This is the upper left edge of a grinder's welded cabinet frame. Roof beams of 50.8 mm tube meet its inner side at 25, 1015, 1546, 2208, 2535 and 2830 mm. Lengths are from its front end.

- Length 2855 mm, on posts of 50.8 mm square tube centred at 25, 1051, 2208, 2535 and 2830 mm.
- Side panels: M4 threads 10 mm below the top, at 142, 884, 1051, 1218, 2067, 2661 and 2755 mm.
- Side door, same row: pivot block at 2495 mm; lock with M4 at 2278 and 2338 mm, 8 mm cable stem at 2324 mm.
- Rear door: pivot block welded to the rail's rear end, in the upper inner corner, with a foot 18 mm wide and 19.8 mm high.
- Roof panels lie on top; M4 threads at 1290 and 1960 mm.
- No screw heads outside.
- Light tower: M12 × 1 stem, 50 mm along, 7.6 mm inward of the centreline. Its cable runs down the stem and leaves by the rail's front end.
- Lifting eye: in a round boss of 31.75 mm, 2715 mm along, pulling up with an estimated 1.8 kN.
- Yearly need: 30.

One length of 50.8 × 3 mm square tube in S235 runs over all five posts, so the top edge has no joints and gives the roof panels a level seat. It matches the posts in width and is coated with the frame.

Panels, roof and lock are screwed from inside the tube. Each screw has a 4.5 mm hole in the wall it clamps and an 8 mm hole opposite for head and key. The lock's cable gets an 8.5 mm hole through both walls. All of these are drilled from a template after welding, so distortion doesn't shift them.

The tower's stem screws into the wall itself: 3 mm gives three turns at 1 mm pitch, enough for a light mast.

A 32 mm hole through top and bottom takes the lifting boss, which can then be welded to both walls. Between its posts the rail sees 1.8 kN × 180 × 115 / 295 mm, or 126 N·m. Even with the hole counted as empty that is about 32 MPa.

Left open, the rear end would give the rear door's pivot block only the ends of two 3 mm walls to sit on, about a quarter of its foot. So a 3 mm plate, 44 mm square with its corners rounded to 1.5 mm, is welded into that end and ground flush. The whole foot then bears, and the block can be welded all round: with fillets on the plate and, at the inner side, on the roof beam at 2830 mm, whose rear face is level with the rail's end; and with a flush seam along the rail's top, where the foot ends less than 1 mm from the edge. The front end stays open for the tower's cable.

The model, in build123d:

```python
"""Top rail left. Origin: the middle of the tube, 1427.5 mm from its front end; x points inward, y to the rear, z up."""

from build123d import *

HALF_W, DEPTH, SKIRT_Z, ROOF_Z = 800, 2880, 70, 1800
SILL_Z, LINTEL_Z = 745, 1545  # seams under and over the windowed doors
FRONT_BAY, POST_BAY, GRIND_BAY, SERVICE_BAY, REAR_BAY = (1, 1025), (1025, 1077), (1077, 2208), (2208, 2535), (2535, DEPTH + 1)
ROOF_SEAMS = (0, FRONT_BAY[1], 1546, SERVICE_BAY[1])
SHEET = 1.9
GAP = 2
PANEL_DEEP = 25
ROW = 12
TUBE, TUBE_WALL, TUBE_R = 50.8, 3, 4.5  # frame
FASCIA_DEEP = 57.15
HEADER_X = 489
LOAD_Z = 900
ADD, CUT = Mode.ADD, Mode.SUBTRACT
X, Y, Z = Vector(1, 0, 0), Vector(0, 1, 0), Vector(0, 0, 1)
SIDES = (1, -1)
FLIP = Rot(180, 0, 0)
PITCH = {3: 0.5, 4: 0.7, 5: 0.8, 6: 1, 8: 1.25, 10: 1.5, 12: 1.75, 16: 2, 20: 2.5}
CLEAR = {3: 3.4, 4: 4.5, 5: 5.5, 6: 6.6, 8: 9, 10: 11, 12: 13.5, 16: 17.5, 20: 22}
HEAD = {3: 5.5, 4: 7, 5: 8.5, 6: 10, 8: 13, 10: 16, 12: 18, 16: 24, 20: 30}


def datum(origin, x_dir, z_dir):
    return Location(Plane(origin, x_dir=x_dir, z_dir=z_dir))


def spot(at, point=(0, 0, 0)):
    return (at * Pos(Vector(point))).position


def heading(at, way):
    return spot(at, way) - at.position


def grid(xs, ys, zs):
    return [(x, y, z) for x in xs for y in ys for z in zs]


def pair(half, middle=0):
    return middle - half, middle + half


def along_x(sketch, x0, x1, mode=ADD):
    """Extrudes a sketch in (y, z)."""
    extrude(Plane.YZ.offset(x0) * sketch, x1 - x0, dir=X, mode=mode)


def along_y(sketch, y0, y1, mode=ADD):
    """Extrudes a sketch in (x, z)."""
    extrude(Plane.XZ.offset(-y0) * sketch, y1 - y0, dir=Y, mode=mode)


def along_z(sketch, z0, z1, mode=ADD):
    """Extrudes a sketch in (x, y)."""
    extrude(Plane.XY.offset(z0) * sketch, z1 - z0, dir=Z, mode=mode)


def drill(spots, way, d, start, end, pointed=False):
    with Locations(*[Plane(Vector(p) + way * end, z_dir=way).location for p in spots]):
        Cylinder(d / 2, end - start, align=(Align.CENTER, Align.CENTER, Align.MAX), mode=CUT)
        if pointed:
            Cone(d / 2, 0, 0.3 * d, align=(Align.CENTER, Align.CENTER, Align.MIN), mode=CUT)


def thread(d, a, b, male=False, pitch=None):
    return {"male": male, "d": d, "pitch": pitch or PITCH[d], "from": [round(v, 3) for v in a], "to": [round(v, 3) for v in b]}


class Screws:
    """A pattern of cap screws: the heads bear at spots, the shanks point along way and pass through grip before their thread."""

    def __init__(self, d, length, grip, spots, way=-Z):
        self.d, self.length, self.grip, self.spots, self.way = d, length, grip, spots, way

    def moved(self, at):
        return Screws(self.d, self.length, self.grip, [spot(at, p) for p in self.spots], heading(at, self.way))

    def clear(self, sink=0):
        drill(self.spots, self.way, CLEAR[self.d], 0, self.grip)
        if sink:
            drill(self.spots, self.way, HEAD[self.d] + (1 if self.d < 8 else 2), -sink, 0)

    def tap(self, through=0):
        drill(self.spots, self.way, self.d, self.grip, self.grip + through if through else self.length + 3 * PITCH[self.d])

    def threads(self):
        return [thread(self.d, Vector(p) + self.way * self.grip, Vector(p) + self.way * (self.length + 2 * PITCH[self.d])) for p in self.spots]


FRAME_IN = HALF_W - PANEL_DEEP - TUBE


def tube_section():
    with BuildSketch() as section:
        RectangleRounded(TUBE, TUBE, TUBE_R)
        RectangleRounded(TUBE - 2 * TUBE_WALL, TUBE - 2 * TUBE_WALL, TUBE_R - TUBE_WALL, mode=CUT)
    return section.sketch


def end_plate():
    """Closes the rear end, under the door's pivot block. Drawn with its weld, to the middle of the tube's walls."""
    with BuildSketch() as plate:
        RectangleRounded(TUBE - TUBE_WALL, TUBE - TUBE_WALL, TUBE_R - TUBE_WALL / 2)
    return plate.sketch


PORT_Z = (-820, 490)
FRAME_X, FRAME_REAR, FRAME_TOP = FRAME_IN + TUBE / 2, DEPTH - PANEL_DEEP, ROOF_Z - SHEET
LOWER, MIDDLE, UPPER, FULL = (SKIRT_Z, SILL_Z - GAP / 2), (SILL_Z + GAP / 2, LINTEL_Z - GAP / 2), (LINTEL_Z + GAP / 2, ROOF_Z), (SKIRT_Z, ROOF_Z)
WINDOW_Z, WINDOW_R, WINDOW_MARGINS = (985, 1427), 30, (70, 135)  # margins at the hinge and at the latch
PIVOT = 8
STAY_IN = 6
TOWER = (-742, 50)
EYE_Y = 2715


class Cover:
    """Between two seams along a side (or across the rear), and two heights. hinge: -1 or 1, the end that a door turns on."""

    def __init__(self, span, zs, hinge=0, deep=PANEL_DEEP):
        self.span, self.zs, self.hinge, self.deep = span, zs, hinge, deep

    @property
    def w(self):
        return self.span[1] - self.span[0] - GAP

    @property
    def h(self):
        return self.zs[1] - self.zs[0]

    def up(self, z):
        return z - sum(self.zs) / 2

    def on_side(self, s):
        return datum((s * HALF_W, sum(self.span) / 2, sum(self.zs) / 2), s * Y, s * X)

    def on_rear(self):
        return datum((sum(self.span) / 2, DEPTH, sum(self.zs) / 2), -X, Y)

    def from_latch(self, far):
        return self.hinge * (far - self.w / 2)

    def screws(self):
        xs = [0] if self.w < 100 else pair(self.w / 2 - (125 if self.w < 600 else 140))
        return Screws(4, 8, TUBE_WALL, grid(xs, pair(self.h / 2 - ROW), [-self.deep - TUBE_WALL]), Z)

    def pegs(self):
        return [Pos(x, self.h / 2 - ROW, -self.deep) for x in pair(self.w / 2 - 130)]

    def keeper(self):
        """The screw, put in from inside, that keeps a lift-off panel on its pegs"""
        return Screws(4, 8, TUBE_WALL, [(100 if self is HEADER else 0, self.h / 2 - ROW, -self.deep - TUBE_WALL)], Z)

    def pivots(self):
        return [Pos(self.hinge * (self.w / 2 - PIVOT), y, -PIVOT) * Rot(0, 0, 90 + 90 * self.hinge) for y in pair(self.h / 2 - ROW)]

    def from_pivot(self, far):
        """A point on the line of the stay, on the door's bottom fold."""
        return Vector(self.hinge * (self.w / 2 - PIVOT - far), SHEET - self.h / 2, -PIVOT - STAY_IN)

    def window(self, more=0):
        wide = self.w - sum(WINDOW_MARGINS)
        return wide + 2 * more, WINDOW_Z[1] - WINDOW_Z[0] + 2 * more, WINDOW_R + more, [(self.from_latch(WINDOW_MARGINS[1] + wide / 2), self.up(sum(WINDOW_Z) / 2))]


INTERLOCK_SCREWS, INTERLOCK_STEM = Screws(4, 12, TUBE_WALL, grid(pair(30), [0], [-TUBE_WALL]), Z), 8
INTERLOCK_LEAD = Pos(16, 0, -TUBE - 2) * FLIP
VENT_PANEL, DIAL_PANEL, POST_STRIP, END_PANEL = Cover(FRONT_BAY, UPPER), Cover(GRIND_BAY, UPPER), Cover(POST_BAY, FULL), Cover(REAR_BAY, FULL)
FRONT_SKIRT, GRIND_SKIRT = Cover(FRONT_BAY, LOWER), Cover(GRIND_BAY, LOWER)
HEADER = Cover(pair(HEADER_X), (LOAD_Z + PORT_Z[1] + GAP, ROOF_Z), deep=FASCIA_DEEP)
HEADER_AT = datum((0, -FASCIA_DEEP, sum(HEADER.zs) / 2), X, -Y)


class Doorway:
    """An opening of the frame, the span of its gasket's lip, and where its interlock sits: behind a pair of doors, at their meeting edges."""

    def __init__(self, name, span, zs, lip, switch, paired=True):
        self.name, self.span, self.zs, self.lip, self.switch, self.paired = name, span, zs, lip, switch, paired

    def on(self, s):
        """On the frame's outer face, under the interlock; s is 0 for the rear. On the left it is turned over."""
        z = sum(self.zs) / 2
        return datum((s * (HALF_W - PANEL_DEEP), self.switch, z), Y, s * X) if s else datum((0, FRAME_REAR, z), -X, Y)

    def interlock(self, s):
        top = MIDDLE[1] if self.zs == BETWEEN_RAILS else ROOF_Z
        return Pos(0, 0, top - ROW - sum(self.zs) / 2) * self.on(s)


GASKET_IN = 29
BETWEEN_RAILS, FULL_OPENING = (SILL_Z + TUBE / 2, LINTEL_Z - TUBE / 2), (SKIRT_Z + TUBE, FRAME_TOP - TUBE)
SIDE_DOORWAYS = [
    Doorway("Front", (TUBE, (sum(POST_BAY) - TUBE) / 2), BETWEEN_RAILS, (TUBE, FRONT_BAY[1] - GASKET_IN), sum(FRONT_BAY) / 2),
    Doorway("Grinder", ((sum(POST_BAY) + TUBE) / 2, GRIND_BAY[1] - TUBE / 2), BETWEEN_RAILS, (GRIND_BAY[0] + GASKET_IN, GRIND_BAY[1] - GASKET_IN), sum(GRIND_BAY) / 2),
    Doorway("Service", (SERVICE_BAY[0] + TUBE / 2, SERVICE_BAY[1] - TUBE / 2), FULL_OPENING, (SERVICE_BAY[0] + TUBE / 2, SERVICE_BAY[1] - GASKET_IN), SERVICE_BAY[0] + 100, False),
]
REAR_DOORWAY = Doorway("Rear", pair(FRAME_IN), FULL_OPENING, pair(FRAME_IN), 0)
DOORWAYS = [(way, s) for s in SIDES for way in SIDE_DOORWAYS] + [(REAR_DOORWAY, 0)]
ROOF_AT = Pos(0, 0, FRAME_TOP)
ROOF_KEEPERS = {bay: Screws(4, 5, TUBE_WALL, grid((*pair(ROW), *pair(FRAME_X)), [y], [-TUBE_WALL]), Z) for bay, y in ((1, 1290), (2, 1960))}
FASCIA_H = ROOF_Z - SKIRT_Z
FASCIA_AT = datum((0, -FASCIA_DEEP, sum(FULL) / 2), X, -Y)
WINGS_AT = [FASCIA_AT, FASCIA_AT * Rot(0, 0, 180)]
WING_SCREWS = Screws(6, 16, TUBE_WALL, grid([FRAME_X], (-690, 0, 690), [0]) + grid([545], pair(FASCIA_H / 2 - 26), [0]), Z).moved(Pos(0, 0, -FASCIA_DEEP - TUBE_WALL))
POST_YS = (TUBE / 2, sum(POST_BAY) / 2, *SERVICE_BAY, FRAME_REAR - TUBE / 2)
BULKHEAD_Y = POST_YS[3] + TUBE / 2
BULKHEAD_T = 4.76
PLATE_Y = BULKHEAD_Y + BULKHEAD_T  # its face in the cabinet
BULKHEAD_SCREWS = Screws(6, 12, BULKHEAD_T, grid(pair(FRAME_X), [PLATE_Y], (200, 935, 1670)), -Y)
FFU_D = 575
CEILING_Z = LINTEL_Z + TUBE / 2
FFU_AT = Pos(0, 500, CEILING_Z + SHEET)
LOW_Z, TOP_Z = SKIRT_Z + TUBE / 2, FRAME_TOP - TUBE / 2
ROOF_BEAM_YS = (POST_YS[0], ROOF_SEAMS[1] - 10, ROOF_SEAMS[2], *POST_YS[2:4])
FOOT_X, FOOT_YS, FLOOR_BEAM_Y, BOSS_D = 640, (250, POST_YS[3]), 530, 31.75


def across(*places):
    return X, 2 * FRAME_IN, [(0, y, z) for y, z in places]


def upright(*ys):
    return Z, TOP_Z - LOW_Z - TUBE, grid((FRAME_X, -FRAME_X), ys, [(LOW_Z + TOP_Z) / 2])


def between(ys, z, x=0):
    return Y, ys[1] - ys[0] - TUBE, [(x, sum(ys) / 2, z)]


def handed(name, ys, z):
    return {f"{name} {side}": between(ys, z, s * FRAME_X) for s, side in zip(SIDES, ("right", "left"))}


WHOLE = (-TUBE / 2, FRAME_REAR + TUBE / 2)
MEMBERS = {
    **handed("Bottom rail", WHOLE, LOW_Z),
    "Front sill": across((POST_YS[0], LOW_Z)),
    "Foot beam": across(*[(y, LOW_Z) for y in FOOT_YS]),
    "Front post": upright(POST_YS[0]),
    "Post": upright(POST_YS[1], POST_YS[2], POST_YS[4]),
    "Bulkhead post": upright(POST_YS[3]),
    **handed("Front waist rail", POST_YS[0:2], SILL_Z),
    **handed("Grinder waist rail", POST_YS[1:3], SILL_Z),
    **handed("Front lintel", POST_YS[0:2], LINTEL_Z),
    **handed("Grinder lintel", POST_YS[1:3], LINTEL_Z),
    **handed("Top rail", WHOLE, TOP_Z),
    "Cross beam": across((FLOOR_BEAM_Y, LOW_Z), (POST_YS[4], LOW_Z), (POST_YS[0], LOAD_Z + PORT_Z[1]), *[(y, LINTEL_Z) for y in pair(FFU_D / 2 + 6, FFU_AT.position.Y)], *[(y, TOP_Z) for y in ROOF_BEAM_YS[1:]]),
    "Front head beam": across((POST_YS[0], TOP_Z)),
    "Rear head beam": across((POST_YS[4], TOP_Z)),
    "Front roof beam": between(ROOF_BEAM_YS[0:2], TOP_Z),
    "Middle roof beam": between(ROOF_BEAM_YS[1:3], TOP_Z),
    "Grinder roof beam": between(ROOF_BEAM_YS[2:4], TOP_Z),
}
BOSSES = grid(pair(FOOT_X), FOOT_YS, [LOW_Z]) + grid(pair(FRAME_X), [EYE_Y], [TOP_Z])


def through_frame():
    """The screws whose heads lie inside a tube of the frame; the wall behind has a hole for head and key. They are drilled in the welded frame, from templates."""
    patterns = [WING_SCREWS.moved(at) for at in WINGS_AT] + [HEADER.keeper().moved(HEADER_AT)] + [screws.moved(ROOF_AT) for screws in ROOF_KEEPERS.values()]
    patterns += [INTERLOCK_SCREWS.moved(way.interlock(s)) for way, s in DOORWAYS]
    for s in SIDES:
        patterns += [c.screws().moved(c.on_side(s)) for c in (VENT_PANEL, DIAL_PANEL, POST_STRIP, END_PANEL)]
        patterns += [c.keeper().moved(c.on_side(s)) for c in (FRONT_SKIRT, GRIND_SKIRT)]
    return patterns


def in_member(axis, long, middle, point):
    off = Vector(point) - Vector(middle)
    return all(abs(off.dot(way)) < (long if way == axis else TUBE) / 2 + 0.1 for way in (X, Y, Z))


name = "Top rail left"

axis, long, (middle, *_) = MEMBERS[name]
home = Pos(-Vector(middle))
with BuildPart() as tube:
    (along_x if axis == X else along_y if axis == Y else along_z)(tube_section(), *pair(long / 2))
    along_y(end_plate(), long / 2 - TUBE_WALL, long / 2)  # ground flush
    for screws in through_frame():
        if spots := [p for p in screws.spots if in_member(axis, long, middle, p)]:
            Screws(screws.d, screws.length, screws.grip, spots, screws.way).moved(home).clear(TUBE)
    for stem in (way.interlock(s) * INTERLOCK_LEAD for way, s in DOORWAYS):
        if in_member(axis, long, middle, spot(stem, -TUBE / 2 * Z)):
            drill([spot(home * stem)], heading(stem, -Z), INTERLOCK_STEM + 0.5, 0, 2 * TUBE)
    for points, way, d, reach in ((BOSSES, Z, BOSS_D + 0.25, pair(TUBE)), ([(*TOWER, FRAME_TOP)], -Z, 12, (0, 10)), ([(x, BULKHEAD_Y, z) for x, _, z in BULKHEAD_SCREWS.spots], -Y, 6, (0, 10))):
        if spots := [spot(home, p) for p in points if in_member(axis, long, middle, p)]:
            drill(spots, way, d, *reach)

result = tube.part
```
